Guide shaft that also links one gripper jaw to a centring pinion. Distances run from the jaw's inner face toward the other jaw, gripper closed.

- Fixed end: 9.46 mm socket in an aluminium jaw, 12.5 mm deep. Its last 1.5 mm is a 9.2 mm pocket with a flat 3.6 mm from the axis, on the pinion's side. An M5 screw reaches 7.7 mm in.
- Bushes, 9.525 mm bore, at 4.0 to 11.9 and 46.9 to 54.8 mm; a rubber wiper ends at 57.3 mm.
- The other jaw lets the shaft through; its outer face is at 77.2 mm.
- Pinion: 30 teeth, module 0.5, 20°, 6 mm wide; axis at 29.4 mm, and 11.4 mm from the shaft's axis.
- Motion: 12.7 mm outward, away from the other jaw.
- Loads: 15.2 N m bending, 267 N on the teeth.
- Dust and coolant mist.
- 1,200 pieces a year.

Teeth and bushes share this shaft, and in work the teeth must never enter a bush. Thirteen tooth gaps cover the 12.7 mm travel and stay about 1 mm clear of both bushes at either end.

The material is 420 stainless, which resists mist and can be hardened. The ends are turned, the flats milled and the teeth cut; then the shaft is induction hardened and ground to 9.485 mm, for 0.04 mm of play. Bending stress is 15,200 / 83.8 = 181 MPa. The M5 drilling ends inside the socket, so the section at its mouth is solid.

The pitch line lies 11.4 − 7.5 = 3.9 mm from the axis. The tooth tips are milled to a flat at 4.4 mm.

A spigot with a flat on the teeth's side seats in the jaw's pocket and squares the rack to the pinion. At 89 mm overall, the free end stays in the wiper when open and 0.7 mm below the other jaw's face when closed.

The part in CadQuery (millimetres):

```python
"""Rack shaft. The teeth lie on the side of the spigot's flat; in work they stay between the bushes."""

import math
import cadquery as cq

BODY_L = 56
GAP = 1.4  # between body and closed jaw; it can pinch, so the gripper works behind the robot's guard
STROKE = 12.7  # of each jaw
LEAD = 0.3  # lead-in of bores, pockets and spigots
DRILL_POINT = 118
PITCH = {3: 0.5, 4: 0.7, 5: 0.8}  # ISO metric coarse
THREAD_MOUTH = 0.15  # countersink beyond the major diameter
BODY_END = BODY_L / 2
JAW_Y = BODY_END + GAP
GUIDE_Z = 11.4
BUSH_BORE = 9.525  # 3/8 x 7/16 x 5/16 inch sintered bush; it ends short of the rack's travel
BUSH_OD = 11.11
SHAFT_D = BUSH_BORE - 0.04  # running fit, ground; the play also takes up the spread that their press fit gives a jaw's two shafts
SHAFT_L = 89
SHAFT_END_CHAMFER = 0.5
PRESS_LEAD, PRESS_SLOPE = 0.5, math.tan(math.radians(20))  # leads the fixed end into its socket
SHAFT_THREAD, SHAFT_THREAD_DEPTH = 5, 9
RACK_SPIGOT = dict(d=8.5, length=1.6, flat=3.6)
SOCKET_DEPTH = 12.5
BUMPER_GIVE = 0.3  # under an unthrottled blow
MODULE = 0.5
TEETH = 30
PRESSURE_ANGLE = 20
BACKLASH = 0.01  # on each of pinion and rack; pinions are roll-tested, and picked to run free in their body
PITCH_R = MODULE * TEETH / 2
RACK_STEP = math.pi * MODULE
RACK_LINE = GUIDE_Z - PITCH_R  # pitch line, from the shaft's axis
RACK_TOP = RACK_LINE + MODULE
RACK_GAPS = range(-10, 3)  # counted from the gap that meshes when closed
RACK_RUNOUT = 4.6  # of the tooth tips' flat past the pinion's axis, at both ends of the travel
RACK_OVERRUN = 0.3  # of the travel past the closed place, so that the pistons meet before a pinion tooth meets the flat's end
SHAFT_Y = JAW_Y + SOCKET_DEPTH - SHAFT_L  # the free end
RACK_Z = [-SHAFT_Y + k * RACK_STEP for k in RACK_GAPS]
RACK_FLAT = (-SHAFT_Y - STROKE - BUMPER_GIVE - RACK_RUNOUT, -SHAFT_Y + RACK_OVERRUN + RACK_RUNOUT)


def core(d):
    """Tap drill of a metric thread."""
    return round(d - PITCH[d], 2)


def drilled_depth(d, depth):
    """Full-diameter depth of the tap drill under a thread."""
    return depth + 1.6 * PITCH[d]


def point(d):
    """Length of a drill's point."""
    return d / 2 / math.tan(math.radians(DRILL_POINT / 2))


def turned(*corners):
    """A solid of revolution about z through (diameter, z) corners."""
    outline = [(d / 2, z) for d, z in corners]
    return cq.Workplane("XZ").polyline(outline).close().revolve(360, (0, 0), (0, 1))


def tapped(d, depth):
    end = drilled_depth(d, depth)
    return turned((0, 0), (d + 2 * THREAD_MOUTH, 0), (d, -THREAD_MOUTH), (d, -depth), (core(d), -depth), (core(d), -end), (0, -end - point(core(d))))


def spigot_corners(spigot, end):
    """Outline of a spigot, from its root to the axis."""
    neck = spigot["d"]
    return [(neck, end - spigot["length"]), (neck, end - LEAD), (neck - 2 * LEAD, end), (0, end)]


def shaft_end_corners():
    """Outline of a shaft's fixed end, from where its lead-in leaves the shaft's diameter."""
    nose = SHAFT_D - 2 * PRESS_LEAD * PRESS_SLOPE
    shoulder = SHAFT_L - RACK_SPIGOT["length"]
    return [(SHAFT_D, shoulder - PRESS_LEAD), (nose, shoulder), *spigot_corners(RACK_SPIGOT, SHAFT_L)]


def flat(height, start, end):
    """The cut of a flat on the +y side of a shaft."""
    return cq.Workplane("XY").box(BUSH_OD, BUSH_OD, end - start, centered=(True, False, False)).translate((0, height, start))


def key_flat(spigot, end):
    """The cut of a spigot's flat and its lead-in."""
    height = spigot["flat"]
    lead_in = (
        cq.Workplane("YZ")
        .polyline([(height - LEAD, end), (height, end - LEAD), (height, end)])
        .close()
        .extrude(spigot["d"], both=True)
    )
    return flat(height, end - spigot["length"], end), lead_in


def shaft_blank():
    """The free end lies on z = 0; the other end is pressed and screwed into its jaw."""
    blank = turned((0, 0), (SHAFT_D - 2 * SHAFT_END_CHAMFER, 0), (SHAFT_D, SHAFT_END_CHAMFER), *shaft_end_corners())
    return blank.cut(tapped(SHAFT_THREAD, SHAFT_THREAD_DEPTH).translate((0, 0, SHAFT_L)))


slope = math.tan(math.radians(PRESSURE_ANGLE))
half = RACK_STEP / 4 + BACKLASH / 2
root, tip = -1.25 * MODULE, 1.25 * MODULE
tooth_gap = (
    cq.Workplane("YZ")
    .polyline([(root, -half - root * slope), (tip, -half - tip * slope), (tip, half + tip * slope), (root, half + root * slope)])
    .close()
    .extrude(SHAFT_D, both=True)
)

shaft = shaft_blank()
for cutter in key_flat(RACK_SPIGOT, SHAFT_L):
    shaft = shaft.cut(cutter)
shaft = shaft.cut(flat(RACK_TOP, *RACK_FLAT))
for z in RACK_Z:
    shaft = shaft.cut(tooth_gap.translate((0, RACK_LINE, z)))

result = shaft
```
